The lower rear frame of a mower's floating hood covers both drive wheels, and one hand carries the whole mower by it. Coordinates x forward, y to either side, z up, in mm from the ground under the rear axle.

- Wheels: radius 121, y 209 to 256.
- Chassis: reaches y 172.5 and, below z 161 and beside its lug, x −161. The hood sways 10 and lifts 10.
- Cover bosses, screwed from below: (48, 193, 250), (118, 196, 238), (−5, 193, 250), (−52, 193, 250), (−142, 195, 225).
- Front skirt: flange top at z 62, screws at (171, 238).
- Rear cover: ends just above z 158.
- Steel catch: top at z 140, screws at (−178, 38). It lifts a chassis lug, 28 wide, that reaches back to x −178.
- Load: 143 N at the rear, plus knocks.
- Sun and frost.
- 20,000 a year.

Knocks count for more than stiffness here, so the frame is PP, injection moulded with 3 mm walls. It must be an impact copolymer with a UV stabiliser: plain PP turns brittle near 0 °C and cracks in the sun. Wheel wells, rear bumper and grip are one piece, which saves joints where the hand pulls.

The wells' inner faces stand at y 182.5 and the rear ledge ends at x −171. Both leave the chassis its 10 mm of sway. Hollow cones carry the two lowest pairs of cover screws up to their bosses.

PP is soft for a handle, so the rear works as a beam. The hand reaches under the rear wall, whose edge lies at z 105. A flange, 3.5 mm thick at its root, hangs from the ledge in front of it, and seven zigzag ribs of 1.8 mm on each side tie the two together. The ribs meet the rear wall apart from each other, so it doesn't sink. I still expect about 11 mm of give under 143 N, which a test must confirm.

A notch round the lug lets it move with the sway.

The model, in FreeCAD:

```python
"""Frame."""

import math
import FreeCAD as App
import Part
from FreeCAD import Vector

WALL = 3
DRAFT = 1
SHUT_OFF = 3.5  # the lean of an edge along which one half of a mould shuts on the other
SIDES = (1, -1)
PILOT, CLEAR, BOSS = 4, 5.5, 10  # for P5 screws in plastic
LARGE_BOSS = 12
SKIRT_Z = 59
FOOT_AT = (171, 238)
FRAME_PLAN = [(-206, 0, 1500), (-200, 206, 35), (-168, 243, 12), (-90, 262, 250), (60, 264, 900), (170, 260)]
ARCH_Z, ARCH_Y = 125, 238
ARCH, ARCH_EDGE, ARCH_OPENING = (153, 142, 186), (151, 135, 168), (140, 126, 145)
EDGE_LEAN = 3  # of the upright edges of the wheel openings, on which the mould shuts
FRAME_Z, LEDGE_Z, GRIP_Z, GRIP_Y = 62, 158, 105, 150
WELL_Y, SHELF_Z = 183, 250  # inner wall and shelf of a wheel well
SHELL_SCREWS = [(48, 193, SHELF_Z), (118, 196, 238)]
COVER_SCREWS = [(-5, 193, SHELF_Z), (-52, 193, SHELF_Z), (-142, 195, 225)]
LUG_X = -178
LUG_Y = 14
LUG_Z = 150
CATCH_SCREW = (-178, 38)
GRIP_FLANGE_T, GRIP_RIB_T, GRIP_RIBS, GRIP_RIB_Y = 3.5, 1.8, 7, (45, 174)
GRIP_RIB_STAGGER = 3  # ribs meet the rear wall apart, so that it doesn't sink
HOOD_LIFT = 10
HOOD_SWAY = 10
RIM_SCREWS = [(-155, 60), (-80, 165), (70, 165), (160, 165), (245, 165), (320, 45)]

XY = App.Placement()
XZ = App.Placement(Vector(), App.Rotation(Vector(1, 0, 0), 90))  # u along x, v along z
YZ = App.Placement(Vector(), App.Rotation(Vector(1, 1, 1), 120))  # u along y, v along z


def tan(degrees):
    return math.tan(math.radians(degrees))


def pairs(*spots):
    """Each spot on the left and on the right."""
    return [(p[0], s * p[1], *p[2:]) for p in spots for s in SIDES]


def whole(half):
    """A symmetric outline from its left half."""
    return [*half, *((p[0], -p[1], *p[2:]) for p in reversed(half) if p[1])]


def outline(corners, inset=0, z=0):
    """A closed wire through corners (u, v, radius) at height z, drawn in by inset."""
    if sum(a[0] * b[1] - a[1] * b[0] for a, b in zip(corners, [*corners[1:], corners[0]])) < 0:
        corners = corners[::-1]
    spots, runs = [Vector(p[0], p[1], z) for p in corners], []
    for k, spot in enumerate(spots):
        come, go = (spot - spots[k - 1]).normalize(), (spots[(k + 1) % len(spots)] - spot).normalize()
        turn = math.atan2(come.cross(go).z, come.dot(go))
        inward = Vector(-(come + go).y, (come + go).x, 0).normalize()
        spot, hand = spot + inward * (inset / math.cos(turn / 2)), math.copysign(1, turn)
        r = corners[k][2] - inset * hand if len(corners[k]) > 2 and corners[k][2] else 0
        reach = max(r, 0) * math.tan(abs(turn) / 2)
        runs.append([spot - come * reach, spot + inward * (hand * r * (1 / math.cos(turn / 2) - 1)), spot + go * reach] if r > 0 else [spot])
    edges = []
    for run, following in zip(runs, runs[1:] + runs[:1]):
        if len(run) > 1:
            edges.append(Part.Arc(*run).toShape())
        edges.append(Part.LineSegment(run[-1], following[0]).toShape())
    return Part.Wire(edges)


def rect(x0, x1, y0, y1, r=0):
    return [(x0, y0, r), (x1, y0, r), (x1, y1, r), (x0, y1, r)]


def prism(corners, z0, z1, draft=DRAFT, inset=0, at=None, on=XY):
    """The outline, true to size at height at (z0), from z0 to z1; it narrows toward z1 by the draft."""
    inset -= abs(z0 - (z0 if at is None else at)) * tan(draft)
    start = outline(corners, inset, z0)
    if draft:
        end = outline(corners, inset + abs(z1 - z0) * tan(draft), z1)
        solid = Part.makeLoft([start, end], True, True)
    else:
        solid = Part.Face(start).extrude(Vector(0, 0, z1 - z0))
    return solid.transformed(on.toMatrix())


def across(corners, y0=-320, y1=320):
    """A side outline (x, z), run across the mower."""
    return prism(corners, -y1, -y0, 0, on=XZ)


def peg(at, d, z0, z1, draft=0):
    """A round of diameter d at z0 that grows toward z1 by the draft."""
    length = abs(z1 - z0)
    base = Vector(at[0], at[1], min(z0, z1))
    if not draft:
        return Part.makeCylinder(d / 2, length, base)
    low, high = d / 2, d / 2 + length * tan(draft)
    if z1 < z0:
        low, high = high, low
    return Part.makeCone(low, high, length, base)


def cored(at, d, mouth, floor):
    """A moulded hole that has the diameter d a little way in from its mouth."""
    return peg(at, d + 0.14, mouth - math.copysign(1, floor - mouth), floor, -0.6)


def twins(*solids):
    """Each solid and its mirror image on the other side."""
    return [*solids, *(s.mirror(Vector(0, 0, 0), Vector(0, 1, 0)) for s in solids)]


def bezier(*poles):
    curve = Part.BezierCurve()
    curve.setPoles(list(poles))
    return curve.toShape()


def arch_wire(arch, y, grow=0, foot=30, lean=DRAFT):
    """Two quarter ellipses on splayed legs, seen from the side."""
    ahead, rise, behind = (v + grow for v in arch)
    spot = lambda x, z: Vector(x, y, z)
    top, pull, splay = ARCH_Z + rise, 0.56, tan(lean)
    front, rear = spot(ahead, ARCH_Z), spot(-behind, ARCH_Z)
    toe, heel = spot(ahead + (ARCH_Z - foot) * splay, foot), spot(-behind - (ARCH_Z - foot) * splay, foot)
    runs = [(toe, front), (front, spot(ahead - pull * rise * splay, ARCH_Z + pull * rise), spot(pull * ahead, top), spot(0, top)),
            (spot(0, top), spot(-pull * behind, top), spot(pull * rise * splay - behind, ARCH_Z + pull * rise), rear), (rear, heel), (heel, toe)]
    return Part.Wire([bezier(*run) if len(run) > 2 else Part.LineSegment(*run).toShape() for run in runs])


def arch_tunnel(arch, grow=0, y0=-310, y1=310, foot=30, lean=DRAFT):
    return Part.Face(arch_wire(arch, y0, grow, foot, lean)).extrude(Vector(0, y1 - y0, 0))


REAR_STOP_X = RIM_SCREWS[0][0] - LARGE_BOSS / 2
CATCH_Z = LUG_Z - HOOD_LIFT


def hollowed(form, room):
    return form.cut(room).removeSplitter()


def frame_body(inset):
    arches = [arch_wire(arch, y, -inset, 30 - inset) for arch, y in ((ARCH_EDGE, -266), (ARCH, -ARCH_Y), (ARCH, ARCH_Y), (ARCH_EDGE, 266))]
    body = Part.makeLoft(arches, True, True)
    body = body.fuse(across([(-220, 30 - inset), (-150, 30 - inset), (-150, LEDGE_Z - inset), (-198, LEDGE_Z - inset, 8 - inset), (-220, LEDGE_Z - 18 - inset)], -265, 265))
    body = body.common(prism(whole(FRAME_PLAN), 35 - inset, 280, inset=inset, at=FRAME_Z))
    return body.cut(prism(rect(-120, 120, -205, 205), SHELF_Z - inset, 280, -10, -inset))


def tower(at, foot):
    """A hollow cone that carries a screw's seat up to at (x, y, z): its outside and its room."""
    return peg(at, 17, at[2], foot, 2), peg(at, 11.5, at[2] - WALL, foot - 20, 2).fuse(peg(at, CLEAR, at[2] - 5, at[2] + 1))


FOOT_Z = SKIRT_Z + WALL + 0.2  # the frame's feet stand on the front skirt's flange
LEDGE_X = REAR_STOP_X - HOOD_SWAY
LUG_NOTCH = rect(LUG_X - HOOD_SWAY - 1, REAR_STOP_X, -LUG_Y - HOOD_SWAY - 2, LUG_Y + HOOD_SWAY + 2, 4)


def frame_edges():
    """The openings for the chassis, the wheels and the hand that carries the mower, and all that lies under the frame's lower edge."""
    return [prism(rect(LEDGE_X, 260, -WELL_Y + 0.5, WELL_Y - 0.5, 5), 30, LEDGE_Z + 1, SHUT_OFF, at=LEDGE_Z),
            *twins(arch_tunnel(ARCH_OPENING, 0, 215, 310, 25, EDGE_LEAN)),
            prism([(-GRIP_Y - 20, 25), (GRIP_Y + 20, 25), (GRIP_Y, GRIP_Z, 20), (-GRIP_Y, GRIP_Z, 20)], -260, -168, 0, on=YZ),  # carrying grip
            across([(-268, 20), (240, 20), (240, FOOT_Z), (158, FOOT_Z), (157, SKIRT_Z), (0, SKIRT_Z), (-140, FRAME_Z + 10), (-152, FRAME_Z, 10), (-192, FRAME_Z, 20), (-268, FRAME_Z + 60)])]


def grip_rib(start, end):
    """Hangs from the frame's ledge, from a spot in the rear wall to one in the flange."""
    run = Vector(*end) - Vector(*start)
    on = App.Placement(Vector(*start), App.Rotation(Vector(1, 0, 0), run))
    return prism(rect(-WALL, run.Length, -GRIP_RIB_T / 2, GRIP_RIB_T / 2), GRIP_Z - 1, LEDGE_Z - 1, -0.6, at=CATCH_Z, on=on)


def grip_beam():
    """The flange along the ledge's edge and round the lug's notch, and the ribs that slope up to it from the grip's edge."""
    wall, back, end = FRAME_PLAN[1][0] - 1, LEDGE_X - GRIP_FLANGE_T, WELL_Y + WALL - 0.5
    flange = prism(whole([(back, end, 8), (LEDGE_X + 8, end)]), CATCH_Z, LEDGE_Z - 1, -0.6)
    ys = [GRIP_RIB_Y[0] + k * (GRIP_RIB_Y[1] - GRIP_RIB_Y[0]) / GRIP_RIBS for k in range(GRIP_RIBS + 1)]
    runs = [(ys[k + 1] - GRIP_RIB_STAGGER, ys[k]) if k % 2 else (ys[k] + GRIP_RIB_STAGGER, ys[k + 1]) for k in range(GRIP_RIBS)]
    slope = across([(wall - 9, GRIP_Z), (wall + 6, GRIP_Z), (back, CATCH_Z), (LEDGE_X, CATCH_Z), (LEDGE_X, LEDGE_Z), (wall - 9, LEDGE_Z)])
    return [flange, prism(LUG_NOTCH, CATCH_Z, LEDGE_Z - 1, -0.6, -WALL), *twins(*(grip_rib((wall, a), (back + 1, b)).common(slope) for a, b in runs))]


def frame_bodies():
    towers = [tower(at, 190) for at in pairs(SHELL_SCREWS[-1], COVER_SCREWS[-1])]
    form = frame_body(0)
    form = form.fuse([t[0] for t in towers])
    form = form.fuse(twins(peg(FOOT_AT, BOSS, FOOT_Z + 17, 35, 0.6), prism(rect(148, FOOT_AT[0], FOOT_AT[1] - 1.6, FOOT_AT[1] + 1.6), 35, FOOT_Z + 16, 0.6)))
    form = form.cut(prism(rect(-200, 200, -WELL_Y, WELL_Y), LEDGE_Z, 290, -DRAFT))

    room = frame_body(WALL)
    room = room.cut(prism(rect(-200, 200, -WELL_Y - WALL, WELL_Y + WALL), LEDGE_Z - WALL, 290, -DRAFT))
    room = room.fuse([t[1] for t in towers])
    room = room.fuse([peg(at, CLEAR, 240, 260) for at in pairs(SHELL_SCREWS[0], *COVER_SCREWS[:2])])
    room = room.cut(grip_beam())
    room = room.fuse(frame_edges())
    room = room.fuse([cored(at, PILOT, FOOT_Z, FOOT_Z + 14) for at in pairs(FOOT_AT)])
    # a notch for the chassis lug, and the bosses of the catch, tied to the rear wall
    x, y = CATCH_SCREW
    room = room.fuse(prism(LUG_NOTCH, CATCH_Z - 1, LEDGE_Z + 1, at=LEDGE_Z))
    boss = peg((x, y), BOSS, CATCH_Z, LEDGE_Z - 1, 0.6).fuse(prism(rect(-210, x, y - 0.9, y + 0.9), CATCH_Z, LEDGE_Z - 1, -0.6))
    room = room.cut(twins(boss.cut(cored((x, y), PILOT, CATCH_Z, LEDGE_Z - WALL + 0.5))))
    return form, room


result = hollowed(*frame_bodies())
Part.show(result)
```
